Three small free-running rollers hold a 0.72 kg toy robot level: two at its toes and one under its tail. All three should be the same part.

- Axis 10 mm above the floor, on a fixed 2 mm steel pin.
- At the toes it runs between cheeks 10.6 mm apart.
- At the tail it runs between two eyes 10.4 mm apart, and its tread passes a window 8.4 mm wide.
- Speed up to 0.85 m/s; up to 25 N on one roller when a child leans on the toy.
- The toy turns on the spot, so the rollers are also dragged sideways.
- Hard floors and short carpet, some dust.
- 300,000 a year.

The axis height fixes the diameter at 20 mm. The narrower fork, 10.4 mm, sets the hub: at 10 mm long it has 0.2 mm of play on each side there and 0.3 mm at the toes, so no spacers are needed. The tread is only 6.2 mm wide and clears the 8.4 mm window by 1.1 mm a side.

It is moulded in ABS. The bore is 2.1 mm at its tight end and runs straight on the pin. Under 25 N the pressure is 25 / (2 x 10) = 1.3 MPa, low enough for a plain bearing.

A 2 mm web joins hub and rim, and the mould parts in the middle of the tread. The tread's edges are rounded to 2.5 mm, so that the roller slides sideways over carpet and doesn't dig in.

The part in FreeCAD (millimetres):

```python
"""Toe wheel. The tail roller is the same moulding."""

import math
import FreeCAD as App
import Part
from FreeCAD import Vector

FINE = 0.6
PIN_FREE = 2.1
TOE_D = 20


def turned(corners):
    """A section (radius, z) revolved about z."""
    points = [Vector(x, 0, z) for x, z in corners]
    face = Part.Face(Part.makePolygon(points + points[:1]))
    return face.revolve(Vector(0, 0, 0), Vector(0, 0, 1), 360)


def rounded(shape, rim, radius):
    """Fillets the circular edges that have the radius rim."""
    edges = [e for e in shape.Edges if isinstance(e.Curve, Part.Circle) and abs(e.Curve.Radius - rim) < 1e-5]
    return shape.makeFillet(radius, edges)


r = TOE_D / 2
half = [(2.3, 5), (2.5, 1), (r - 4.2, 1), (r - 3.9, 3.1), (r - 0.1, 3.1)]
wheel = turned([(0, 5), *half, (r, 0), *[(x, -z) for x, z in reversed(half)], (0, -5)])
wheel = rounded(wheel, r - 3.9, 1)
wheel = rounded(wheel, r - 0.1, 2.5)

pin_hole = Part.makeCone(PIN_FREE / 2, PIN_FREE / 2 + 10 * math.tan(math.radians(FINE)), 10, Vector(0, 0, -5))
wheel = wheel.cut(pin_hole)

result = wheel
Part.show(result)
```
